The standing electrode of a spot welding gun needs an arm that carries it, its current and its cooling water. Start from the arm's inner end, at the bottom of its holder.

- The holder grips a round of 31.75 mm over the first 74 mm.
- The electrode's axis crosses the arm's line at a right angle, 233 mm from the inner end. Its seat opens 91 mm to the side.
- The electrode has a 1:10 taper shank, 15.5 mm at the mouth, and needs a 20 mm deep seat. It is knocked out and replaced often.
- Force along the electrode: 3.1 kN at every spot.
- Current: up to 12 kA in short pulses.
- Water comes to the electrode through a 6 mm tube inside the arm and returns round it.
- A fitter must be able to turn the arm in its holder to line up the electrodes.

200 a year.

Current, water and force all follow the same path, so a single thick copper tube serves for all three. It is 31.75 mm outside, as the holder wants, with a 12.7 mm bore. The 6 mm water tube leaves a ring of about 98 mm² for the return, and 665 mm² of copper carry the current.

The tube is bent once through 90° at a 51 mm radius. Straights of 182 and 40 mm put the electrode's axis at 182 + 51 = 233 mm and its seat at 51 + 40 = 91 mm. There is no joint to leak or heat up. The 40 mm straight holds the whole 20 mm taper, which is milled after bending and has 8 mm of wall at its mouth.

The highest stress is at the holder's mouth: 3.1 kN × 159 mm = 493 Nm on 3,060 mm³, or 161 MPa. Soft copper would yield, and hard copper would crack in so tight a bend, so the tube is to be ordered in CuCr1Zr and aged after bending.

The gripped end is plain and round, so the arm can be turned once its clamp is slack.

CAD program (build123d, mm):

```python
"""Fixed arm."""

from collections import namedtuple
from build123d import *

STOCK = 4
LEAD_IN = 0.8
PIPE = 9.73  # ISO 228 G1/8
PITCH = {3: 0.5, 4: 0.7, 5: 0.8, 6: 1, 8: 1.25, PIPE: 0.907, 10: 1.5, 12: 1.75, 16: 2, 20: 2.5, 24: 3, 30: 3.5}
Cut = namedtuple("Cut", "kind plane size depth at above cored through", defaults=(((0, 0),), 0, 0, False))
CENTRE = ((0, 0),)


def spots(plane, points=CENTRE, *frames):
    """The places of points on a plane, in each of the frames."""
    return [frame * plane.location * Pos(u, v) for frame in frames or [Location()] for u, v in points]


def tapered(plane, d, depth):
    """A 1:10 socket, ISO 1089."""
    return Cut("taper", plane, d, depth)


def ream_drill(d):
    return d - (0.3 if d <= 13 else 0.5)


GUN_ARM_D = 31.75
GUN_ARM_BORE = 12.7
GUN_ARM_BEND = 51
GUN_ARMS = {"Fixed arm": [(182, 0, 90), (40, 0, 0)], "Moving arm": [(182, 0, 90), (100, 0, 0)],
            "Left slant arm": [(78, -45, 45), (110, 54.7, 60), (31, 0, 0)], "Right slant arm": [(78, 45, 45), (110, -54.7, 60), (31, 0, 0)]}
ELECTRODE_SHANK = 15.5


def revolved(profile, plane=Plane.XY):
    """A solid about the plane's normal from (diameter, height) corners; a third number rounds a corner."""
    with BuildPart() as part:
        with BuildSketch(Plane.XZ) as section:
            Polygon(*[(p[0] / 2, p[1]) for p in profile], align=None)
            for d, z, radius in (p for p in profile if len(p) > 2):
                fillet(section.vertices().sort_by_distance((d / 2, z, 0))[0], radius)
        revolve(axis=Axis.Z)
    return plane.location * part.part


def cutter(cut):
    """The room that one machined feature takes out, below z = 0."""
    d, depth = cut.size, cut.depth
    if isinstance(d, tuple):
        with BuildPart() as part:
            with BuildSketch(Plane.XY.offset(-depth)):
                RectangleRounded(*d) if 2 * d[2] < min(d[:2]) else SlotOverall(max(d[:2]), min(d[:2]), rotation=90 * (d[1] > d[0]))
            extrude(amount=depth + cut.above)
        return part.part
    if cut.kind == "spigot":
        return revolved([(cut.cored - 2 * LEAD_IN, 0), (d, 0), (d, -depth), (cut.cored, -depth), (cut.cored, -LEAD_IN)])
    wall = [(d, cut.above), (d - depth / 10 * (cut.kind == "taper"), -depth), (0, -depth)]
    if cut.kind == "back":
        wall = [(d, -depth), (d, -depth - STOCK - 1), (0, -depth - STOCK - 1)]
    if cut.kind == "seat":
        wall = [(d + 2 * LEAD_IN, 0), (d, -LEAD_IN), *wall[1:]]
    if cut.kind == "tap" and not cut.through:
        core, bottom = d - PITCH[d], depth + 3 * PITCH[d]
        wall = [*wall[:2], (core, -depth), (core, -bottom), (0, -bottom - 0.3 * core)]
    if cut.kind == "drill" and not cut.through:
        wall = [wall[0], (d, -depth - 0.5), (0, -depth - 0.5 - 0.3 * d)]
    if cut.kind == "ream" and not cut.through:
        wall = [*wall[:2], (ream_drill(d), -depth), (ream_drill(d), -depth - 0.5), (0, -depth - 0.5 - 0.3 * ream_drill(d))]
    return revolved([(0, wall[0][1]), *wall])


def machine(cuts):
    """Takes faces, seats, pockets and holes out of the part being built."""
    for kinds in (("face", "back", "counterbore"), ("seat", "spigot", "pocket", "taper"), ("drill", "tap", "ream")):
        tools = [at * tool for cut in cuts if cut.kind in kinds for tool in [cutter(cut)] for at in spots(cut.plane, cut.at)]
        if tools:
            add(tools, mode=Mode.SUBTRACT, clean=False)


def arm_stations(runs):
    """Frames along a gun arm, Z ahead: its start, then for each run the straight's end and the bend's middle and end."""
    stations = [Location(Plane((0, 0, 0), x_dir=(1, 0, 0), z_dir=(0, 0, -1)))]
    for straight, turn, bend in runs:
        here = stations[-1] * Pos(0, 0, straight) * Rot(0, 0, turn)
        stations += [here * Pos(GUN_ARM_BEND, 0) * Rot(0, bend * share, 0) * Pos(-GUN_ARM_BEND, 0) for share in (0, 0.5, 1)]
    return stations


def electrode_seat(runs):
    return [tapered(Plane(arm_stations(runs)[-1]), ELECTRODE_SHANK, 20)]


def bent_tube(runs, d, bore, before=0, beyond=0):
    """A tube along a gun arm's middle line, longer by so much at its two ends."""
    _, *stations, _, _, tip = arm_stations(runs)
    points = [Vector(0, 0, before), *(station.position for station in stations), (tip * Pos(0, 0, beyond)).position]
    with BuildPart() as part:
        with BuildLine():
            for k, (_, _, bend) in enumerate(runs):
                Line(*points[3 * k:3 * k + 2])
                if bend:
                    ThreePointArc(*points[3 * k + 1:3 * k + 4])
        with BuildSketch(Plane.XY.offset(before)):
            Circle(d / 2)
            Circle(bore / 2, mode=Mode.SUBTRACT)
        sweep()
    return part.part


runs = GUN_ARMS["Fixed arm"]
cuts = ()

with BuildPart() as part:
    add(bent_tube(runs, GUN_ARM_D, GUN_ARM_BORE))
    machine([*electrode_seat(runs), *cuts])

result = part.part
```
